Between a freezer's warm steel shell and its cold steel liner, the door opening needs a bridge that hardly conducts heat. This part spans the gap along the top and the bottom. In mm: u from the shell flange's edge toward the opening's middle, depth from the cabinet's front.

- Shell: flange 1 thick, front at depth 0, edge at u 0. A warm tube behind it begins at u -12.5.
- Liner: inner face at u 32, front edge at depth 26. That raw edge must be covered.
- Corner mouldings meet both ends, 468 apart. Their visible face starts at u 2.2 and leans inward by 9° down to depth 24.
- The door's inner panel enters to depth 9 and comes within u 21.
- Liquid foam is poured behind the part and must not leak out.
- Chamber -30 °C, room up to 35 °C.
- Two per freezer, 6,000 a year.

I choose an extruded PVC profile, because the section is the same all along and PVC conducts little. From shell to liner the heat has to travel about 50 mm through a 2 mm wall: 0.17 × 0.002 × 65 / 0.05 = 0.44 W per metre. Steel of that shape would pass some 300 times as much.

The section is one even wall, about 2 mm thick, so that it cools evenly behind the die. Its outer tongue reaches 9 mm behind the shell's flange. Bedded in sealant, it closes the joint against liquid foam, and it stays 3.5 mm from the warm tube. A small lip fills the front beside the flange's edge, flush with it.

From there the wall leans inward by 9°, in line with the corner mouldings, and turns across to the liner. A second tongue covers the liner's raw edge by 10 mm.

The corners take the turns, so each length is simply cut square at 468 mm. Its ends only butt against the corners, so they and the liner's edge are set in sealant too, before the foam is poured.

The part in build123d (millimetres):

```python
"""Breaker rail. It lies along x, with its middle at x = 0; y points away from the opening's middle (y = -u), and z is the depth."""

from build123d import *

CUT = Mode.SUBTRACT
OPEN_X = 268
ROOM_X = 236
STEP = OPEN_X - ROOM_X  # from the shell flange's edge to the liner's inner face
BREAKER_END = STEP + 2


def run(section, axis, start, end, mode=Mode.ADD):
    """Extrudes a section, drawn in the two other coordinates, along x, y or z."""
    way = Vector(*(float(axis == k) for k in "xyz"))
    plane = {"x": Plane.YZ, "y": Plane.XZ, "z": Plane.XY}[axis]
    extrude(Pos(way * start) * (plane * section), amount=end - start, dir=way, mode=mode)


def shape(*corners):
    """A polygon; a corner's third number is its radius."""
    face = Face(Wire.make_polygon([c[:2] for c in corners]))
    for x, y, r in (c for c in corners if len(c) == 3):
        face = face.fillet_2d(r, [face.vertices().sort_by_distance((x, y, 0))[0]])
    return face


BREAKER = [(9, 1), (-0.2, 1), (-0.2, 0), (-2.2, 0), (-6, 24), (-STEP - 2, 24), (-STEP - 2, 36), (-STEP, 36), (-STEP, 26), (-4.3, 26), (-0.6, 3), (9, 3)]
BREAKER_RAIL_L = 2 * (OPEN_X - BREAKER_END)
length = BREAKER_RAIL_L
outline = BREAKER
rooms = ()
mitred = False

with BuildPart() as bar:
    run(shape(*outline), "x", -length / 2 - 25 * mitred, length / 2 + 25 * mitred)
    for room in rooms:
        run(shape(*room), "x", -length, length, CUT)
    if mitred:
        run(shape((0, -length / 2), (length, length / 2), (-length, length / 2)), "z", -50, 50, Mode.INTERSECT)

result = bar.part
```
